In one joint of a robot a small drive has to be clamped inside links made for a larger one, by blocks that fill the space between. The drive has a groove with sloping flanks, 8.8 mm wide at its 38 mm radius and 6 mm wide at its floor of 35 mm radius, crossed by a notch 7 mm wide that goes down to 33 mm radius. The link's half shell has a channel 11.2 mm wide, 50.6 mm in outer radius and 36 degrees to each side of the middle, plus rounded ends from a 16 mm cutter; the block is bonded in there, and shell screws press it inward with about 2 kN against a second block opposite. The pair must hold 23 N m without slipping, and 6,000 blocks are needed a year.

Six thousand a year of a flat steel shape with one outline is work for a press, so the block is sintered. Its faces and flanks are ground, as they set where the drive's axis lies.

The inner edge is a wedge with the groove's own slope. It stops 0.5 mm short of the floor, so the flanks take the force. The middle 76 degrees are set back by 0.25 mm, and the block bears only near its ends, between 38 and 50 degrees. Two blocks then press at four places about a quarter turn apart, and the drive is not squeezed oval at one spot.

I estimate that friction alone holds at least 38 N m, still to be tested. A key in the notch, with 0.05 mm of play a side, is there if it slips.

Toward the shell the block is 11.1 mm thick, which leaves 0.05 mm for adhesive on each face. Four 5 mm holes go through the wide web.

The model, in FreeCAD:

```python
"""Adapter insert block. Is bonded into a large shell's channel and wedges into a small drive's groove; its key enters the notch. Faces and flanks are ground.

Only its ends bear, so that two blocks press at four places a quarter turn apart. Their friction alone is estimated to carry at least 38 N m."""

import FreeCAD as App
import Part
from FreeCAD import Vector
from math import acos, asin, cos, degrees, radians, sin

BLOCK_SPAN, SEAT_CUTTER = 36, 16
PAD_SPAN, PAD_RELIEF, CHANNEL_BOND = (38, 50), 0.25, 0.05  # degrees between which a block bears; set-back of its middle; glue line in its channel
NOTCH_DEPTH, WEDGE_ROOM, KEY_PLAY = 2, 0.5, 0.05  # under a groove's floor; travel left to a block's wedge and key; on each side of the key


class LARGE:
    groove, seat = 5.6, 50.6


class SMALL:
    rim, floor, groove, root, notch = 38, 35, 4.4, 3, 3.5


def spun(corners, start=180, angle=360):
    """A solid of revolution about Z from corners (r, z), beginning at an angle."""
    points = [polar(r, start, z) for r, z in corners]
    face = Part.Face(Part.makePolygon(points + points[:1]))
    return face.revolve(Vector(0, 0, 0), Vector(0, 0, 1), angle)


def polar(r, angle, z=0):
    return Vector(r * cos(radians(angle)), r * sin(radians(angle)), z)


def arc(center, start, end):
    """The shorter arc about a center."""
    middle = (start - center) + (end - center)
    middle.normalize()
    return Part.Arc(start, center + middle * (start - center).Length, end).toShape()


d = SMALL
shell = LARGE

slope, half = (d.groove - d.root) / (d.rim - d.floor), shell.groove - CHANNEL_BOND
land, horn = d.root + slope, d.rim + 4
wedge = [(d.floor - 4, land - 0.3), (d.floor + 0.7, land - 0.3), (d.floor + 1, land)]
wedge += [(d.rim, d.groove), (d.rim + 1, d.groove), (d.rim + 1 + (half - d.groove) / 0.6, half)]
upper = wedge + [(shell.seat - 0.6, half), (shell.seat - 0.3, half - 0.3), (shell.seat + 1, half - 0.3)]
relief = [(d.floor, land - PAD_RELIEF), (d.floor + 1, land - PAD_RELIEF), (d.rim, d.groove - PAD_RELIEF), (d.rim + 0.6, d.groove + 0.3), (d.floor, d.groove + 0.3)]
bore = d.floor + WEDGE_ROOM

# Outline: the seat's arc with the run-out of its cutter, the horns and the key
origin = Vector(0, 0, 0)
cutter_r, fillet_r, key_r = SEAT_CUTTER / 2, 1, 0.4
seat_mid, fillet_mid, horn_mid = shell.seat - cutter_r, horn + fillet_r, (horn + bore) / 2
fillet_at = BLOCK_SPAN + degrees(acos((seat_mid**2 + fillet_mid**2 - (cutter_r + fillet_r)**2) / (2 * seat_mid * fillet_mid)))
key_x, key_y = d.floor - NOTCH_DEPTH + WEDGE_ROOM, d.notch - KEY_PLAY
key_at = degrees(asin(key_y / bore))

edges = [
    arc(origin, polar(shell.seat, -BLOCK_SPAN), polar(shell.seat, BLOCK_SPAN)),
    Part.LineSegment(Vector(key_x, key_r - key_y, 0), Vector(key_x, key_y - key_r, 0)).toShape(),
]
for way in (1, -1):
    seat_center = polar(seat_mid, way * BLOCK_SPAN)
    fillet_center = polar(fillet_mid, way * fillet_at)
    tangent = seat_center + (fillet_center - seat_center) * (cutter_r / (cutter_r + fillet_r))
    horn_start, horn_end = polar(horn, way * fillet_at), polar(horn, way * PAD_SPAN[1])
    horn_tip = polar(horn_mid, way * PAD_SPAN[1]) + polar((horn - bore) / 2, way * (PAD_SPAN[1] + 90))
    bore_end, key_root = polar(bore, way * PAD_SPAN[1]), polar(bore, way * key_at)
    key_side = Vector(key_x + key_r, way * key_y, 0)
    key_center = Vector(key_x + key_r, way * (key_y - key_r), 0)
    edges += [
        arc(seat_center, polar(shell.seat, way * BLOCK_SPAN), tangent),
        arc(fillet_center, tangent, horn_start),
        arc(origin, horn_start, horn_end),
        Part.Arc(horn_end, horn_tip, bore_end).toShape(),
        arc(origin, bore_end, key_root),
        Part.LineSegment(key_root, key_side).toShape(),
        arc(key_center, key_side, Vector(key_x, way * (key_y - key_r), 0)),
    ]

height = shell.groove + 1
profile = Part.Face(Part.Wire(Part.sortEdges(edges)[0]))
profile.translate(Vector(0, 0, -height))
block = profile.extrude(Vector(0, 0, 2 * height))
for angle in (-33, -17, 17, 33):
    block = block.cut(Part.makeCylinder(2.5, 2 * height + 2, polar(44, angle, -height - 1)))

block = block.common(spun(upper + [(r, -z) for r, z in upper[::-1]]))
for way in (1, -1):
    block = block.cut(spun([(r, way * z) for r, z in relief], -PAD_SPAN[0], 2 * PAD_SPAN[0]))

result = block
Part.show(result)
```
